The hollow front bumper of a robotic mower needs its upper half, 4,000 a year, against sun, rain and knocks. Measured from the nose tip (x rearward) and the seam (z up), the lower half is a crescent 294 mm wide and, at the seam, 94 mm deep (x 2 to 96), with a locating lip 2 mm high, 1.35 mm inside its outline, and screw towers that end at z −2, at x 41, y ±64 and x 70, y ±106; an 18 mm shaft with its axis at z −11 leaves through an open-topped notch in the rear wall at x 50. Two sensors hang inside at x 72, y ±130, with their undersides at z 7 and flanges 2.5 mm thick, screwed at x 65 and 79, y ±121.5, and the hood overhead leaves 35 mm free above the seam.

The piece is a shell that closes a box, so it is moulded in ASA, which stands sun and knocks, with 2.5 mm walls and 2° of draft on its sides. The mould parts at the seam.

The roof rises 7° toward the rear, so rain runs off over the nose. It stays below 24 mm above the seam. A bevel runs round its edge, and a crease crosses each wing, with the middle 1.6 mm lower.

Along the seam the wall is thinned from inside to 1.15 mm over 2.3 mm of height. It laps the lower half's lip with 0.2 mm of side clearance, which locates the two halves.

Four bosses reach down to the towers, so the screws go in from below and none shows. Four smaller ones hold the sensors by their flanges.

The lower half's notch has to be open upward to let the shaft in. A tongue 2.4 mm thick hangs from the rear wall and shuts it, hollowed to clear the shaft by 0.2 mm.

CAD program (build123d, mm):

```python
"""Bumper top. x runs rearward and z up, but from the mower's own origin: the nose tip lies at x = -460, the seam at z = 157."""

import functools
import math
from build123d import *

ADD = Mode.ADD
CUT = Mode.SUBTRACT
SIDES = (-1, 1)  # left, right


def both(spots):
    """The spots of the right side, and their twins on the left."""
    return [(x, side * y) for side in SIDES for x, y in spots]


def whole(half):
    """A symmetric outline from the corners (x, y, radius) of its right half, front to rear."""
    return [(x, -y, r) for x, y, r in half if y] + half[::-1]


def oblong(x0, x1, y0, y1, radius):
    return [(x0, y0, radius), (x1, y0, radius), (x1, y1, radius), (x0, y1, radius)]


SHELL = 2.5
DRAFT, RIB_DRAFT = 1, 0.5
BOSS = 8
PILOT = 2.8
SMALL_BOSS = 6.4
SMALL_PILOT = 2.3
BUMPER = whole([(-460, 0, 90), (-452, 37, 6), (-441, 47, 6), (-411, 147, 7), (-363, 147, 10), (-365, 122, 30), (-381, 72, 40), (-402, 40, 25), (-410, 0, 60)])
SEAM_Z = 157
BUMPER_TOP, BUMPER_SLOPE, BUMPER_BEVEL = (-452, 170), 7, (4, 2)
DIP, DIP_DEPTH, CREASE_LEAN = whole([(-475, 19, 0), (-350, 130, 0)]), 1.6, 65  # the middle of the top lies below its wings
BUMPER_SCREWS, TOWER_Z = both([(-419, 64), (-390, 106)]), 155
TONGUE_X = (-411.5, -409.1)
SHAFT_Z = 146
SHAFT_D = 18
SWIVEL_X = -394
SWIVEL_Y = 130
STEM_TOP = 162.5
REED_Z = STEM_TOP + 1.5
REED_X = SWIVEL_X + 6
REED_EAR = 8.5
REED_PITCH = 14
REED_SCREWS = both([(REED_X + way * REED_PITCH / 2, SWIVEL_Y - REED_EAR) for way in SIDES])


def outline(corners, grow=0):
    """A face from corners (x, y, radius), grown outward by so much."""
    area = sum(a[0] * b[1] - b[0] * a[1] for a, b in zip(corners, corners[1:] + corners[:1]))
    corners = corners if area > 0 else corners[::-1]
    spots, ends, edges = [Vector(c[0], c[1]) for c in corners], [], []
    for k, corner in enumerate(corners):
        come, go = (spots[k] - spots[k - 1]).normalized(), (spots[(k + 1) % len(spots)] - spots[k]).normalized()
        turn = math.atan2(come.cross(go).Z, come.dot(go))
        out = Vector(come.Y + go.Y, -come.X - go.X).normalized()
        tip = spots[k] + out * (grow / math.cos(turn / 2))
        radius = max(corner[2] + math.copysign(1, turn) * grow, 1) if len(corner) > 2 and corner[2] else 0
        reach = radius * abs(math.tan(turn / 2))
        ends.append((tip - come * reach, tip + go * reach, tip - out * math.copysign(radius / math.cos(turn / 2) - radius, turn)))
    for k, (start, end, middle) in enumerate(ends):
        edges.append(Edge.make_line(ends[k - 1][1], start))
        if (end - start).length > 1e-6:
            edges.append(Edge.make_three_point_arc(start, middle, end))
    return Face(Wire(edges))


def prism(corners, z0, z1, grow=0, draft=DRAFT, mode=ADD, plane=Plane.XY):
    """Extrudes an outline from z0 to z1; it narrows on the way by its draft."""
    face = plane.offset(z0) * outline(corners, grow)
    extrude(face if z1 > z0 else -face, abs(z1 - z0), taper=draft, mode=mode)


def pins(spots, z0, z1, d, draft=0, mode=ADD, plane=Plane.XY):
    """Round pins or holes from z0 to z1: d across at z1, and wider at z0 by their draft."""
    height, taper = abs(z1 - z0), abs(z1 - z0) * math.tan(math.radians(draft))
    with Locations([plane.location * Pos(x, y, (z0 + z1) / 2) * Rot(0 if z1 > z0 else 180, 0, 0) for x, y in spots]):
        Cone(d / 2 + taper, d / 2, height, mode=mode) if draft else Cylinder(d / 2, height, mode=mode)


def bosses(spots, root, tip, depth, d=BOSS, pilot=PILOT, plane=Plane.XY):
    """Screw bosses with their pilot holes."""
    pins(spots, root, tip, d, RIB_DRAFT, plane=plane)
    pins(spots, tip, tip + math.copysign(depth, root - tip), pilot - lean(depth, RIB_DRAFT), RIB_DRAFT, CUT, plane)


def lean(height, draft=DRAFT):
    return height * math.tan(math.radians(draft))


SHAFT_PLANE = Plane((0, 0, SHAFT_Z), x_dir=(0, 0, 1), z_dir=(1, 0, 0))  # along the bumper shaft, x up
CENTRE = [(0, 0)]


def roof_height(x):
    return BUMPER_TOP[1] + lean(x - BUMPER_TOP[0], BUMPER_SLOPE)


@functools.cache
def bumper_roof(inset):
    """The bumper's top, which rises to the rear, with a bevel round its wings and a crease across each: the outside, or the room inside."""
    roof = Plane((0, 0, roof_height(0) - inset), x_dir=(1, 0, lean(1, BUMPER_SLOPE)), z_dir=(-lean(1, BUMPER_SLOPE), 0, 1))
    dip = [(x / math.cos(math.radians(BUMPER_SLOPE)), y, r) for x, y, r in DIP]
    with BuildPart() as form:
        prism(BUMPER, SEAM_Z, 190, -inset, 2)
        split(bisect_by=roof, keep=Keep.BOTTOM)
        face = form.faces().sort_by(Axis.Z)[-1]
        chamfer(face.edges(), *((BUMPER_BEVEL[1],) * 2 if inset else BUMPER_BEVEL), reference=face)
        prism(dip, -DIP_DEPTH, 1, inset / 4, -CREASE_LEAN, CUT, roof)
    return form.part


with BuildPart() as top:
    add(bumper_roof(0))
    add(bumper_roof(SHELL), mode=CUT)
    prism(BUMPER, SEAM_Z, SEAM_Z + 2.3, -1.15, mode=CUT)
    for (x, y), dip in zip(BUMPER_SCREWS[2:], (DIP_DEPTH, 0)):
        skin = roof_height(x) - dip - SHELL
        bosses(both([(x, y)]), skin + 1.5, TOWER_Z, skin - TOWER_Z - 0.5)
    for x, y in REED_SCREWS:
        bosses([(x, y)], roof_height(x) - SHELL + 1, REED_Z + SHELL, 7.7, SMALL_BOSS, SMALL_PILOT)
    # A tongue on a pad of the rear wall shuts the base's notch above the shaft
    prism(oblong(TONGUE_X[0] - 0.3, TONGUE_X[0] + 1.5, -SHAFT_D / 2 - 0.2, SHAFT_D / 2 + 0.2, 0), roof_height(TONGUE_X[0]) - 3, SEAM_Z + 3)
    prism(oblong(*TONGUE_X, 0.1 - SHAFT_D / 2, SHAFT_D / 2 - 0.1, 0), SEAM_Z + 3, SHAFT_Z + 4)
    pins(CENTRE, TONGUE_X[0] - 1, TONGUE_X[1] + 1, SHAFT_D + 0.4, mode=CUT, plane=SHAFT_PLANE)

result = top.part
```
